Two walls, ten a year, enclose the water channel of a membrane-fin test boat and are its feet ashore. Datum: y forward from the push rod, z up from the ground. Inner faces stand 44 mm off the centre line, tenon ends 50.

- Three cross plates with tenons 16 × 5 mm: middles at z = 11.5 and 66.5 (y = 0 and −140), and z = 148.5 (y = 60 and −60). The highest plate's top is z = 156.
- A 1 mm rubber fin passes through at z = 39, from y = −70 aft, and is slid in from astern.
- A clamp outside: M4 screws at y = 27 and 51, 4 mm dowels at y = 18 and 60, all z = 27.5.
- Rail, underside z = 138: M4 screws at y = 96 and 360, z = 128. A nut and screw end hang to z = 131.5 at y = 285.
- The 43 N boat, centred no further ahead than y = 200, must not tip under 30 N at y = 593.
- Water enters ahead of y = 30. The fin should be visible.

The wall must be clear, tough and bondable, so I mill it from 6 mm polycarbonate. Every cut goes straight through and the slit is rounded on both faces, so one shape serves both sides.

The foot has to reach (30 × 593 + 43 × 200) / 73 = 362 mm. The wall runs to y = 380 and, after its 10 mm corner radius, bears to 370. A window of 264 × 96 mm in this forward part lets water in.

The slit is 2.5 mm wide and open astern. Its lips are rounded to 2 mm, with a flared mouth, so no sharp edge meets the rubber.

In each pair of tenon slots one is 16.1 mm long and sets the plate fore and aft. The other is 16.6 mm, so small errors don't jam it. Round reliefs let the cutter clear the corners. One dowel hole is likewise a 5 mm slot.

A notch 9 mm deep at y = 285 leaves 3 mm below the hanging screw.

The part in build123d (millimetres):

```python
"""Side wall."""

from build123d import *

SIDES = (1, -1)  # ahead and astern of the clamp's middle
CLEAR = {3: 3.4, 4: 4.5, 5: 5.5}
SLIP = 0.03
HULL_H = 70
KEEL_Z = 70
DECK_Z = KEEL_Z + HULL_H
WALL_T = 6
PLATE_T = 5
STERN_Y = -185
FIN_Z, PLATE_GAP = 39, 50
LOWER_Z, UPPER_Z = FIN_Z - PLATE_GAP / 2 - PLATE_T, FIN_Z + PLATE_GAP / 2
WALL_STERN_Z, WALL_KNEE_Y = 73, -112
TOP_Z = 156
TOP_T = 10
TOP_FORE_Y = 84
SLIT_W, SLIT_LIP_R, SLIT_MOUTH_R = 2.5, 2, 3  # no sharp edge meets the rubber
WALL_FORE_Y, WALL_FOREFOOT_R, WALL_CORNER_R = 380, 10, 4  # feet so long that ashore 30 N at y = 593 don't tip the boat
WINDOW_L, WINDOW_H, WINDOW_R, WINDOW_AT = 264, 96, 15, (208, 66)  # lets water in ahead of the fin
NOTCH_L, NOTCH_DEPTH = 16, 9  # room for the deck's after nuts
PLATE_TENON_Y, TOP_TENON_Y = (0, -140), (60, -60)  # middles of the cross plates' tenons, which pass through the walls
TENON_L, TENON_PLAY, MORTISE_H = 16, (0.1, 0.6), PLATE_T + 0.2  # the first tenon of each pair sets its plate fore and aft
MORTISE_RELIEF_D = SLIT_W
RAIL_T = 2
WALL_BOLT_Y, WALL_BOLT_Z = (96, WALL_FORE_Y - 20), 128
DECK_Y = 200
DECK_L = 215
TAPE_W = 75
DECK_BOLT_Y = (DECK_Y + TAPE_W + 10, DECK_Y + DECK_L - 15)
HEM_FORE_Y = -70
TUBE_CLAMP_Y = 39
TUBE_CLAMP_PITCH = 24
TUBE_CLAMP_DROP = 11.5
CLAMP_DOWEL_D = 4
CLAMP_DOWEL_PITCH = 42
CLAMP_DOWEL_SLOT = 5
SLIT_END_Y = HEM_FORE_Y + 2


def wall_outline():
    """Drawn flat: its x is the boat's y, its y the boat's z."""
    ledge = DECK_Z - RAIL_T - 0.5
    with BuildSketch() as outline:
        Polygon((STERN_Y, 0), (WALL_FORE_Y, 0), (WALL_FORE_Y, ledge), (TOP_FORE_Y, ledge),
                (TOP_FORE_Y, TOP_Z), (WALL_KNEE_Y, TOP_Z), (STERN_Y, WALL_STERN_Z), align=None)
        fillet(outline.vertices().group_by(Axis.X)[-1].sort_by(Axis.Y)[0], WALL_FOREFOOT_R)
        fillet(outline.vertices().filter_by(lambda v: abs(v.Y - ledge) < 0.01), WALL_CORNER_R)
        with Locations((DECK_BOLT_Y[0], ledge)):
            RectangleRounded(NOTCH_L, 2 * NOTCH_DEPTH, WALL_CORNER_R, mode=Mode.SUBTRACT)
        with Locations(WINDOW_AT):
            RectangleRounded(WINDOW_L, WINDOW_H, WINDOW_R, mode=Mode.SUBTRACT)
    return outline.sketch


MORTISES = [((y, z + PLATE_T / 2), TENON_L + play)
            for z, tenons in ((LOWER_Z, PLATE_TENON_Y), (UPPER_Z, PLATE_TENON_Y), (TOP_Z - TOP_T, TOP_TENON_Y)) for y, play in zip(tenons, TENON_PLAY)]
TUBE_CLAMP_BOLTS = [(TUBE_CLAMP_Y + end * TUBE_CLAMP_PITCH / 2, FIN_Z - TUBE_CLAMP_DROP) for end in SIDES]
TUBE_CLAMP_DOWELS = [(TUBE_CLAMP_Y + end * CLAMP_DOWEL_PITCH / 2, FIN_Z - TUBE_CLAMP_DROP) for end in SIDES]  # in the slot, in the hole
WALL_HOLES = [(y, WALL_BOLT_Z) for y in WALL_BOLT_Y] + TUBE_CLAMP_BOLTS


def dowel_slot():
    with BuildSketch() as slot, Locations(TUBE_CLAMP_DOWELS[0]):
        SlotOverall(CLAMP_DOWEL_SLOT, CLAMP_DOWEL_D + SLIP)
    return slot.sketch


with BuildPart() as wall:
    extrude(wall_outline(), WALL_T)
    with BuildSketch(), Locations((STERN_Y, FIN_Z)):
        SlotOverall(2 * (SLIT_END_Y - STERN_Y), SLIT_W)  # the membrane passes through this slit
    extrude(amount=WALL_T, mode=Mode.SUBTRACT)
    lips = wall.edges().filter_by(Plane.XY).filter_by(lambda e: abs(e.center().Y - FIN_Z) < SLIT_W)
    fillet(lips, SLIT_LIP_R)
    with BuildSketch():
        with Locations((STERN_Y, FIN_Z)):
            Rectangle(2 * SLIT_MOUTH_R, SLIT_W + 2 * SLIT_MOUTH_R)
            with Locations((SLIT_MOUTH_R, 0)), GridLocations(0, SLIT_W + 2 * SLIT_MOUTH_R, 1, 2):
                Circle(SLIT_MOUTH_R, mode=Mode.SUBTRACT)
        with Locations(*WALL_HOLES):
            Circle(CLEAR[4] / 2)
        add(dowel_slot())
        with Locations(TUBE_CLAMP_DOWELS[1]):
            Circle((CLAMP_DOWEL_D + SLIP) / 2)
        for middle, length in MORTISES:
            with Locations(middle):
                Rectangle(length, MORTISE_H)
                with GridLocations(length - MORTISE_RELIEF_D, MORTISE_H, 2, 2):
                    Circle(MORTISE_RELIEF_D / 2)
    extrude(amount=WALL_T, mode=Mode.SUBTRACT)

result = wall.part
```
